One of these plates closes each side of a robot arm's elbow and holds a bearing, a reducer and a motor, under 30 N m of reducer reaction and about 900 N across the bearing. Outward from the arm's middle plane lie: bearing (50 x 62 x 6 mm) from 30 to 36 mm, a 56 mm potentiometer ring up to 38 mm (its lead leaves sideways in a 2 mm bush), frame's side face at 38.5 mm, and on the same axis the reducer's 60 mm ring, seated at 43.5 mm with six M3 screws on 54 mm. The reducer's cup, 43.2 mm across, reaches inward through the plate. The motor's axis lies 80.5 mm from the joint's, its case is 54 mm across with leads standing out, its 68 mm flange is screwed through to the frame by six M3 screws on 62 mm, M3 screws hold a belt roller (13.5 mm aside, 38 mm toward the motor) and a cover (24 and 42 mm), and 24 a year are needed.

Bearing, reducer and motor must keep their distance and stay square to each other, so one milled plate holds all three seats. I choose 7075 because the elbow's mass loads the shoulder.

The plate is 6 mm thick. Round the joint a ring of 67 mm diameter rises 9.5 mm inward, to give the bearing its full width with a 2.5 mm wall. From the other side a recess 1 mm deep centres the reducer. Its screws have 5.5 mm of thread.

The motor's case passes right through and locates the plate on the frame. Two notches in that bore let the leads pass as the motor goes in. The reaction of 30 N m, plus 900 N at 80.5 mm, makes 102 N m. Six screws at 31 mm radius would share it with about 550 N each, and the 900 N itself would bring the worst to 700 N. Their friction doesn't hold that: M3 screws clamp with about 2.3 kN in class 8.8 and 4 kN in 12.9, and at a friction of 0.15 grip with 350 to 600 N. The plate would turn on the motor's case by the 0.2 mm of play in its 3.4 mm holes, which is 0.5 mm at the bearing. So two hardened dowels, 3 x 12 mm, lie 28 mm to either side of the centre line and 70.3 mm from the joint's axis, and take the 102 N m with 1.7 kN each. That is 240 MPa of shear in a dowel and about 100 MPa on the wall of its hole. They go in before the motor, whose flange then keeps them in.

I ask the frame's designer for the two matching 3 mm holes, 6.5 mm deep. In plate and frame alike they are reamed in one clamping with the motor's bore, so that its case still slides in; they leave 1.3 mm of wall to that bore.

The threads for roller and cover are repeated on both sides of the centre line, so the same plate fits left and right.

CAD program (OpenSCAD, mm):

```openscad
// Cheek plate.

$fn = 192;
eps = 0.01;

LEAD_IN = 0.5;
SLIP = 0.04;  // a pilot or a bonded seat is so much under its hole
TIGHT = 0.015;
CLEAR_3 = 3.4;
BEARING_OD = 62;  // 6710
BEARING_SEAT = BEARING_OD - TIGHT;

// short strain wave cup sets, 100 to 1
REDUCER_OD = 60;
REDUCER_CIRCLE = 54;
REDUCER_SCREW = 3;
REDUCER_CUP = 11.5;
REDUCER_SCREWS = 6;

MOTOR_CASE_D = 54;
MOTOR_CIRCLE = 62;

BELT_PITCH = 3;
BELT_SLACK = 1;
IDLER_THROW = 2;
POT_STACK = 2;
POT_LEAD = 60;
POT_WAY_D = 2;
SENSOR_FACE = 32;
GEAR_END = 36;
GEAR_BORE = 45;
RING_AT = 29;
RING_R = 33.5;
PLATE_IN = 38.5;
PLATE_OUT = 44.5;
REDUCER_SEAT = SENSOR_FACE + REDUCER_CUP;
PULLEY_TEETH = 24;
ELBOW_BELT = 234;
ELBOW_CENTRES = (ELBOW_BELT - BELT_SLACK - PULLEY_TEETH * BELT_PITCH) / 2;
ELBOW_R = 35;
ELBOW_IDLER = [13.5, 40];
CHEEK_SCREW = [24, 42];
CHEEK_SCREW_D = 3;
CHEEK_DOWEL = 3;
CHEEK_DOWELS = [[-28, -10.2], [28, -10.2]];  // from the motor's axis; they keep the plate from turning about it
LEAD_NOTCH = 6;
LEAD_NOTCH_R = MOTOR_CASE_D / 2 + 1.5;
LEAD_NOTCH_ANGLES = [60, 120];

thick = PLATE_OUT - PLATE_IN;

// The screw of a belt roller's eccentric post: it lies IDLER_THROW nearer the joint than the roller's middle position.
function idler_screw(centre) = [centre[0], centre[1] - IDLER_THROW];

// A hole down from z = 0.
module drilled(d, depth) {
    translate([0, 0, -depth])
        cylinder(d = d, h = depth + eps);
}

// A hole down from z = 0 and out through the far face.
module drilled_through(d, depth) {
    drilled(d, depth + eps);
}

module lead_in(d) {
    translate([0, 0, -2 * LEAD_IN])
        cylinder(r1 = d / 2 - LEAD_IN, r2 = d / 2 + LEAD_IN + eps, h = 2 * LEAD_IN + eps);
}

// A seat with its lead-in, down from z = 0.
module bored(d, depth) {
    drilled(d, depth);
    lead_in(d);
}

module polar_places(r, count, start) {
    for (i = [0 : count - 1])
        rotate(start + i * 360 / count)
            translate([r, 0, 0])
                children();
}

// The taut outline round the joint and the motor.
module outline() {
    hull() {
        circle(r = RING_R);
        translate([0, ELBOW_CENTRES])
            circle(r = ELBOW_R);
    }
}

// A fork's side: bearing ring, potentiometer step and reducer seat round the joint's axis, and a motor's seat at ELBOW_CENTRES.
module side_plate() {
    difference() {
        union() {
            translate([0, 0, PLATE_IN])
                linear_extrude(thick)
                    outline();
            translate([0, 0, RING_AT])
                cylinder(r = RING_R, h = PLATE_IN - RING_AT + eps);
        }

        translate([0, 0, RING_AT])
            mirror([0, 0, 1]) {
                bored(BEARING_SEAT, GEAR_END - RING_AT);
                drilled(58, GEAR_END + POT_STACK - RING_AT);
                drilled_through(GEAR_BORE, PLATE_OUT - RING_AT);
            }

        translate([0, 0, PLATE_OUT])
            bored(REDUCER_OD + SLIP, PLATE_OUT - REDUCER_SEAT);
        translate([0, 0, REDUCER_SEAT])
            polar_places(REDUCER_CIRCLE / 2, REDUCER_SCREWS, 30)
                drilled(REDUCER_SCREW, REDUCER_SEAT - GEAR_END);

        translate([0, ELBOW_CENTRES, PLATE_OUT]) {
            drilled_through(MOTOR_CASE_D, thick);
            lead_in(MOTOR_CASE_D);
            for (angle = LEAD_NOTCH_ANGLES)
                rotate(angle)
                    translate([LEAD_NOTCH_R, 0, 0])
                        drilled_through(LEAD_NOTCH, thick);  // the phase leads pass as the motor goes in
        }

        rotate(POT_LEAD)
            translate([RING_R, 0, GEAR_END + 1.3])
                rotate([0, 90, 0])
                    drilled(POT_WAY_D, 5);
    }
}

difference() {
    side_plate();

    translate([0, ELBOW_CENTRES, PLATE_OUT]) {
        polar_places(MOTOR_CIRCLE / 2, REDUCER_SCREWS, 30)
            drilled_through(CLEAR_3, thick);
        for (p = CHEEK_DOWELS)
            translate(p)
                drilled_through(CHEEK_DOWEL, thick);  // reamed
    }

    for (side = [1, -1], p = [CHEEK_SCREW, idler_screw(ELBOW_IDLER)])
        translate([side * p[0], p[1], PLATE_OUT])
            drilled_through(CHEEK_SCREW_D, thick);
}
```
